In a transformer's tap selector, a swinging bridge joins a central contact to one of six others. All seven are this part. Heights are in mm from the housing's floor.

- Places: one on the axis, six on a 12.5 mm radius, 45° apart. Neighbours differ by 15 V and need 3 mm of air.
- Seat: a 3.1 mm hole through 3 mm of bakelite. Under it lies a 0.61 mm solder tag, also with a 3.1 mm hole, in a pocket 1 mm deep.
- Bridge: 1.52 mm thick, on edge, pressed down with 5 N midway between the two contacts it joins, so 2.5 N on each. It rests at height 2.0. Between contacts it hangs at 1.3, or 1.1 with the knob pushed in, and each contact must lift it again from either side.
- Current: 2.5 A, switched under load. It must not depend on the plastic's grip.
- 21,000 a year.

The bridge arrives low and from the side, so the head is a cone. Its edge is only 0.8 mm high. Even with the knob pushed in, the bridge's foot at 1.1 mm passes over that edge and meets the 25 degree slope, which lifts it to the round tip at 2.0 mm.

The head is 6 mm across. That leaves 2 x 12.5 x sin 22.5° - 6 = 3.6 mm of air between neighbours.

The 3 mm shank passes through floor and tag. Its end is hollow, with a 2.2 mm bore and a wall of 0.4 mm, so it rolls out to a 4.6 mm rim without hard blows on the brittle bakelite. The rim is then soldered to the tag, and the current no longer depends on how tightly the plastic is gripped. The hollow end's 3.3 mm² carries 2.5 / 3.3 = 0.8 A/mm².

Brass heads well, and silver keeps the contact resistance low as the surface tarnishes.

The part in build123d (millimetres):

```python
"""Selector contact."""

from math import cos, radians, sin, tan
from build123d import *

HOUSING_FLOOR = 4
CONTACT_D = 6
CONTACT_PROUD = 2
CONTACT_TIP = 2
CONTACT_SLOPE = 25
RIVET_D, RIVET_BORE, RIVET_RIM_D, RIVET_RIM_H = 3, 2.2, 4.6, 0.5
TAG_T = 0.61
TAG_SUNK = 1


def rivet_profile(riveted):
    """Up to the round tip of the head, whose cone lifts the bridge; the tail is semi-tubular, and its rim is rolled over the tag."""
    grip, shank, bore, rim = TAG_SUNK - HOUSING_FLOOR - TAG_T, RIVET_D / 2, RIVET_BORE / 2, RIVET_RIM_D / 2
    end = grip - RIVET_RIM_H * (1 if riveted else (rim ** 2 - bore ** 2) / (shank ** 2 - bore ** 2))
    tail = [(rim, end), (rim, grip), (shank, grip)] if riveted else [(shank, end)]
    slope = radians(CONTACT_SLOPE)
    apex = CONTACT_PROUD - CONTACT_TIP + CONTACT_TIP / cos(slope)
    cone = [(r, apex - r * tan(slope)) for r in (CONTACT_D / 2, CONTACT_TIP * sin(slope))]
    return [(0, grip + 0.3), (bore, grip + 0.3), (bore, end), *tail, (shank, 0), (CONTACT_D / 2, 0), *cone]


riveted = True

with BuildPart() as contact:
    with BuildSketch(Plane.XZ):
        with BuildLine():
            points = [(0, CONTACT_PROUD), *rivet_profile(riveted)]
            Polyline(*points)
            TangentArc(points[0], points[-1], tangent=(1, 0))
        make_face()
    revolve()

result = contact.part
```
